Above a mower's cutting unit, something has to hold the height motor and tie the guide rods together. Take the blade axis and the level of the rods' tops as datum. The 8 mm rods stand 54 mm to each side, tapped M4. Two chassis pillars with holes for 3.5 mm screws stand 66 mm behind them, at the same level. The stepper is 42 mm square, with a 22 x 2 mm pilot and four M3 holes on a 31 mm square; its lead screw runs down 55 mm behind the axis and pushes or pulls with up to 160 N. The blade motor, 57 mm across, rises to 21.5 mm below the datum, and its cable comes up 12 mm beside the axis. The sliding unit's guide bushes, with 16 mm flanges, must stop 12 mm below it. Closed, damp room; 8,000 a year.

When the stepper lifts the cutting unit, its 160 N lands between four supports; when it pushes down, the pillar screws hold the bridge, 11 mm behind the lead screw. I mould it in nylon with 30 per cent glass: a 3 mm deck with a 2.4 mm skirt, 9 mm deep, and ribs across in front of the motor and toward the rods.

Collars reach 12 mm down round the rods. They steady the rods, and their lower ends are the upper stop for the bushes, which also gives the stepper its zero. One collar's bore is 8.2 mm at the deck; the other's is 8.6 mm, so that the second rod finds its place from the sliding unit before its screw is tightened.

The front edge is cut back between the rods, so the blade motor's cable rises freely. Everything draws straight up or down, and the tool needs no slide.

The model, in CadQuery:

```python
"""Height bridge. The blade axis is x = y = 0, the rods' tops lie at z = BRIDGE_Z = 192, and +y points to the rear."""

import math
import cadquery as cq

WALL = 3
DRAFT = 1
M4_CLEAR = 4.5
PLAY = 0.2  # of a moulded hole on a pilot or pin
ROD_X = 54
ROD_D = 8
BRIDGE_Z = 192
PILLAR_Y = 66
ROD_SOCKETS = (ROD_D + PLAY, ROD_D + 0.6)  # at x = 54 and x = -54; the second rod takes its place from the sliding unit before its screw is tightened
BARREL_Z, BARREL_L = 148, 30
SCREW_Y = 55
STEPPER_PITCH = 31


def mirrored(half):
    """The corners of a half outline, and those across x = 0."""
    return [*half, *((-x, *rest) for x, *rest in reversed(half))]


def pairs(spots):
    """Each place, and its twin across x = 0."""
    return [(side * x, *rest) for x, *rest in spots for side in (1, -1)]


def outline(corners, z, grow=0):
    """A wire through the counterclockwise corners, rounded by their radii and moved outward by grow."""
    points = [cq.Vector(x, y, 0) for x, y, _ in corners]
    bends = []
    for k, (_, _, radius) in enumerate(corners):
        into = (points[k] - points[k - 1]).normalized()
        out = (points[(k + 1) % len(points)] - points[k]).normalized()
        tip = points[k] + (into + out).cross(cq.Vector(0, 0, 1)) * (grow / (1 + into.dot(out)))
        radius += grow * math.copysign(1, into.cross(out).z)
        reach = radius * math.tan(into.getAngle(out) / 2)
        bends.append((tip - into * reach, tip + out * reach))
    path = cq.Workplane("XY", origin=(0, 0, z)).moveTo(bends[-1][1].x, bends[-1][1].y)
    for start, end in bends:
        path = path.lineTo(start.x, start.y).tangentArcPoint((end.x, end.y), relative=False)
    return path.close().val()


def drafted(corners, start, end, grow=0):
    """The outline, extruded from start to end; it narrows on the way by the draft angle."""
    shrink = abs(end - start) * math.tan(math.radians(DRAFT))
    wires = [outline(corners, start, grow), outline(corners, end, grow - shrink)]
    return cq.Workplane(obj=cq.Solid.makeLoft(wires, True))


def cone(x, y, start, end, d, draft):
    """A round boss or hole, d across at start and widening downward or upward to end by the draft angle."""
    length = abs(end - start)
    way = cq.Vector(0, 0, math.copysign(1, end - start))
    wide = d / 2 + length * math.tan(math.radians(draft))
    return cq.Workplane(obj=cq.Solid.makeCone(d / 2, wide, length, cq.Vector(x, y, start), way))


def rib(a, b, root, tip, thick=2.2):
    """A rib from a to b in plan, thick at the height root and drafted down to the height tip."""
    a, b = cq.Vector(*a, root), cq.Vector(*b, root)
    plane = cq.Plane(origin=(a + b) * 0.5, xDir=b - a, normal=(0, 0, -1))
    return cq.Workplane(plane).rect((b - a).Length, thick).extrude(root - tip, taper=0.6)


BRIDGE_HALF = ((22, 13, 6), (32, -11, 6), (ROD_X + 11, -11, 9), (ROD_X + 11, SCREW_Y + 25, 9))

rods, top = pairs([(ROD_X, 0)]), BRIDGE_Z + WALL

bridge = drafted(mirrored(BRIDGE_HALF), BRIDGE_Z - 9, top).cut(
    drafted(mirrored(BRIDGE_HALF), BRIDGE_Z - 9, BRIDGE_Z, -2.4)
)
for x, y in rods:
    bridge = bridge.union(cone(x, y, BARREL_Z + BARREL_L + 2, BRIDGE_Z, 14.2, DRAFT))
for side in (1, -1):
    bridge = bridge.union(rib((side * ROD_X, 0), (side * 22, 26), BRIDGE_Z, BRIDGE_Z - 8))
bridge = bridge.union(rib((-ROD_X - 10, 26), (ROD_X + 10, 26), BRIDGE_Z, BRIDGE_Z - 8))
for (x, y), socket in zip(rods, ROD_SOCKETS):
    bridge = bridge.cut(cone(x, y, BRIDGE_Z, BARREL_Z, socket, 0.6))

holes = (
    cq.Workplane("XY", origin=(0, 0, BRIDGE_Z))
    .pushPoints(rods + pairs([(ROD_X, PILLAR_Y)]))
    .circle(M4_CLEAR / 2)
    .center(0, SCREW_Y)
    .circle((22 + PLAY) / 2)
    .rarray(STEPPER_PITCH, STEPPER_PITCH, 2, 2)
    .circle(3.4 / 2)
    .extrude(WALL)
)

result = bridge.cut(holes)
```
